The rear of a steam vessel needs a support that carries about 100 N down to the cabinet's floor and lets the vessel grow as it heats from 20 to 138 °C. Measured from the vessel's axis and the rear end of its cylinder, which is 254 mm across, the floor lies 193.5 mm below and has M4 threads 80 mm to either side, 8 mm ahead of that end; the vessel is bolted fast 377.5 mm ahead of it, and a heating band covers the cylinder up to 52 mm ahead of it. Insulation is cut to fit round the support, drips may reach it, and the yearly need is 1,500.

The vessel is held at its front, so here it only has to lie. Between front fixing and support it grows by 17 × 10⁻⁶ × 355 mm × 118 K = 0.7 mm, and a loose seat lets it slide.

One upright sheet does this: 1.5 mm galvanised steel, 200 mm wide, laser cut and folded once. The zinc protects it from drips. It stands 22 mm ahead of the cylinder's end, on the strip that the heating band leaves bare.

Its top edge is cut to the cylinder's own 127 mm radius and ends 90 mm below the axis. It therefore holds the vessel over 45° to each side, and the vessel cannot roll off. The load on the edge is small: 100 N / (179 × 1.5 mm) = 0.4 MPa.

A 24 mm foot, folded to the rear, lies on the floor and has two 4.5 mm holes over the M4 threads.

The model, in CadQuery:

```python
"""Cradle. x runs to the right, y to the rear, z up.

The vessel's axis lies at x = 170, z = 215; its cylinder ends at y = 392.
"""

import cadquery as cq

FLOOR = 20
SHEET = 1.5
M4 = 4.5
CX, CZ, BORE, WALL = 170, 215, 250, 2
CRADLE_Y, CRADLE_W, CRADLE_SCREWS = 370, 200, [(CX + x, 384) for x in (-80, 80)]

floor = FLOOR + SHEET
height = CZ - 90 - floor
leg = 24

# A right-angle bend of inside radius SHEET, with its leg
part = (
    cq.Workplane("YZ", origin=(CX, CRADLE_Y, floor))
    .moveTo(0, height)
    .lineTo(0, 2 * SHEET)
    .tangentArcPoint((2 * SHEET, 0), relative=False)
    .lineTo(leg, 0)
    .lineTo(leg, SHEET)
    .lineTo(2 * SHEET, SHEET)
    .tangentArcPoint((SHEET, 2 * SHEET), relative=False)
    .lineTo(SHEET, height)
    .close()
    .extrude(CRADLE_W / 2, both=True)
)

bore = (
    cq.Workplane("XZ", origin=(CX, CRADLE_Y, CZ))
    .circle(BORE / 2 + WALL)
    .extrude(-SHEET)
)
screws = (
    cq.Workplane("XY", origin=(0, 0, floor))
    .pushPoints(CRADLE_SCREWS)
    .circle(M4 / 2)
    .extrude(SHEET)
)

result = part.cut(bore).cut(screws)
```
